We need a seat for the servo motor that drives a lift screw by belt; 200 a year. The motor stands shaft down over a thick foot plate. Datum: motor axis and the foot's top face, x pointing to the screw.

The motor has a 60 mm square flange with a 50 mm pilot, 3 mm high, and four M5 screws on a 70 mm circle, on the diagonals. Its flange must sit 16 mm above the foot. The pulley, 36 mm across, reaches from 7 mm below the foot's top to 5 mm above it. The belt is 9 mm wide, its top edge 3.5 mm above the foot, and its two runs leave toward the screw within a width of 34.4 mm.

The foot has M5 threads at x = ±20, y = ±40. The belt must be tensioned by shifting the motor. At peak torque, 2.54 N m on a 15.9 mm radius, the belt pulls with at least 160 N.

A 16 mm block bridges foot and motor directly, so I mill it from 6061 as one solid piece, 64 x 96 mm. The length comes from the foot's threads: at y = ±40 the 10 mm washers stay 5 mm clear of the motor's flange, so the screws can be reached with the motor in place.

The 50 mm bore goes right through. It centres the pilot at the top and gives the pulley room at the bottom. On the screw's side a channel 39 mm wide and 5 mm deep lets both belt runs out, with about 2 mm at each edge and 1.5 mm above.

To tension the belt the whole mount slides. Its four slots are 6 mm wide and let it move 2.5 mm each way along x. Even twice the 160 N is held by friction under four M5 screws, 80 N each, which is little for this size. The motor's own screws go into M5 threads through the full thickness.

CAD program (CadQuery, mm):

```python
"""Motor mount."""

import cadquery as cq

LEAD = 0.5  # lead-in chamfer
FOOT_T = 20
MOTOR_Z = 36
MOTOR_PILOT = 50
MOTOR_PCD = 70
MOUNT, MOUNT_SLOTS = (64, 96), [(x, y) for x in (-20, 20) for y in (-40, 40)]
BELT_CHANNEL = (39, 5)  # under the motor mount: width, depth

t = MOTOR_Z - FOOT_T

channel = cq.Workplane("XY").box(
    MOUNT[0], BELT_CHANNEL[0], BELT_CHANNEL[1], centered=(False, True, False)
)

result = (
    cq.Workplane("XY")
    .box(MOUNT[0], MOUNT[1], t, centered=(True, True, False))
    .edges("|Z")
    .fillet(5)
    .faces(">Z")
    .workplane()
    .hole(MOTOR_PILOT)
    .faces(">Z")
    .edges("%CIRCLE")
    .edges(cq.selectors.RadiusNthSelector(-1))
    .chamfer(LEAD)
    .cut(channel)
    .faces(">Z")
    .workplane(origin=(0, 0, t))
    .polarArray(MOTOR_PCD / 2, 45, 360, 4)
    .hole(5)
    .faces(">Z")
    .workplane(origin=(0, 0, t))
    .pushPoints(MOUNT_SLOTS)  # the mount slides to tension the belt
    .slot2D(4 + 6, 6)
    .cutThruAll()
)
```
